Two gripper fingers turn between a pair of plates at the end of a robot's arm. This is the plate on the side toward which the sprue pulls.

Origin midway between the finger pivots, x across, z up, in mm.

- Pivots: M3 screws at (±8, 0), put in from the opposite side.
- Gripper body: a tongue 27 wide and 12.4 thick, from z 21 up to a shoulder at z 31, with M3 screws through it at (±9.5, 26).
- All four screws are 20 long and pass 15.4 of other parts first. There is no room for nuts.
- Fingers are 12 wide. Their roller pins, at z 15, end flush with the fingers' sides and must not slide out.
- The sprue pulls with 60 N toward this plate, 46 below the pivots.
- 300 a year, near a warm mould.

With no room for nuts, the plate is the nut for all four screws. It is 4 mm S235: eight turns of M3 thread, and the screws come through by 0.6 mm. It is cut by laser, then drilled and tapped.

The sprue's pull tips the fingers against the lower edge. Taking moments about their tails, some 27 mm higher, the edge carries 60 × 64 / 27 ≈ 140 N. That is about 9 mm below the pivot screws and makes roughly 23 MPa across the holes, so 4 mm is strong enough too.

The plate is 27 mm wide like the tongue and 40 mm long. It starts 0.3 mm under the shoulder, so it never rests on it, and covers the roller pins on its way to the pivots. The lower corners have a 5 mm radius, so they don't catch on a runner.

The part in FreeCAD (millimetres):

```python
"""Rear support plate.

X across, Y up. The origin lies 108 above the point midway between the finger pivots.
"""

import FreeCAD as App
import Part
from FreeCAD import Vector

GRIP_W = 27
GRIP_L = 77
CHEEK_L = 40
CHEEK_R = 5
CHEEK_SCREWS = (9.5, -82)
REAR_CHEEK_T = 4  # tapped
FINGER_X = 8
FINGER_Z = -108
CHEEK_HOLES = [(s * x, z) for x, z in (CHEEK_SCREWS, (FINGER_X, FINGER_Z)) for s in (-1, 1)]
hole = 3
thickness = REAR_CHEEK_T

plate = Part.makeBox(GRIP_W, CHEEK_L, thickness, Vector(-GRIP_W / 2, -GRIP_L - 0.3 - CHEEK_L, 0))
bottom = plate.BoundBox.YMin
corners = [
    e
    for e in plate.Edges
    if abs(e.CenterOfMass.y - bottom) < 0.01 and abs(e.CenterOfMass.z - thickness / 2) < 0.01
]
plate = plate.makeFillet(CHEEK_R, corners)
for x, y in CHEEK_HOLES:
    plate = plate.cut(Part.makeCylinder(hole / 2, thickness + 2, Vector(x, y, -1)))

result = plate
Part.show(result)
```
